Two sprung latch arms, side by side on one pivot, lock a folding vehicle frame; this piece stops them when they are drawn, and backs their springs and release cables. It fits between two steel plates 50 mm apart, and its stop face lies 4 mm below a line through the pivot, clear of the arms' 14 mm hub radius. Each arm is 20 mm wide, centred 14.5 mm either side of the middle, with a spring 12 mm across whose axis stands 39 mm from the pivot, square to the face; fitted, the spring is 28 mm long with its upper end 17 mm above the face, and pushes with 32 N, or 72 N when drawn. A 1.6 mm wire runs through each spring and its housing ends in a 6 mm ferrule underneath; 200 are needed a year, for outdoor use.

The forces are small, so the layout of the holes sets the size. The springs are 11 mm longer than the gap above the stop face, so each needs a pocket 11 mm deep. I make it 13.2 mm wide, leaving the spring 0.6 mm all round.

Below each pocket a 3 mm hole passes the wire, and a 6.3 mm seat, 5 mm deep, takes the ferrule from underneath. In a block 20 mm thick, 4 mm of steel remains between pocket and seat to carry the housing's thrust. At the ferrule's own 6 mm the seat would have no play; the 0.3 mm more lets the ferrule in, and also leaves room for paint.

Along the face the block runs from 23 to 48 mm from the pivot. That clears the hubs by 9 mm and leaves 2.4 mm of wall outside the pockets.

All of this fits a piece of S355 flat bar sawn to 50 mm. It fills the space between the plates, and can be welded to both.

The part in FreeCAD (millimetres):

```python
"""Latch block. x runs along the stop face, from the point square below the pivot; y = 0 is that face, 4 mm below the pivot, and z = 0 lies at one of the two plates."""

import FreeCAD as App
import Part
from FreeCAD import Vector

SIDES = (-1, 1)
PY = Vector(0, 1, 0)
NY = Vector(0, -1, 0)
LATCH_BLOCK = (23, 48, 20)
LATCH_SPRING_AT = 39
LATCH_POCKET = 11
PAWL_Y = 14.5
LATCH_SPRING = (12, 1.4, 28)
WIRE_HOLE = 3
FERRULE = (6, 5)
SPINE_W = 50
LATCH_HOLES = [(Vector(LATCH_SPRING_AT, y, SPINE_W / 2 + side * PAWL_Y), way, d, depth) for side in SIDES
               for y, way, d, depth in ((0, NY, LATCH_SPRING[0] + 1.2, LATCH_POCKET), (0, NY, WIRE_HOLE, LATCH_BLOCK[2]), (-LATCH_BLOCK[2], PY, FERRULE[0] + 0.3, FERRULE[1]))]  # for spring, wire and housing


def drill(shape, holes):
    """Cuts the holes."""
    for at, along, d, depth in holes:
        shape = shape.cut(Part.makeCylinder(d / 2, depth + 1, at - along, along))
    return shape


bed = Part.makeBox(LATCH_BLOCK[1] - LATCH_BLOCK[0], LATCH_BLOCK[2], SPINE_W, Vector(LATCH_BLOCK[0], -LATCH_BLOCK[2], 0))
bed = drill(bed, LATCH_HOLES)

result = bed.removeSplitter()
Part.show(result)
```
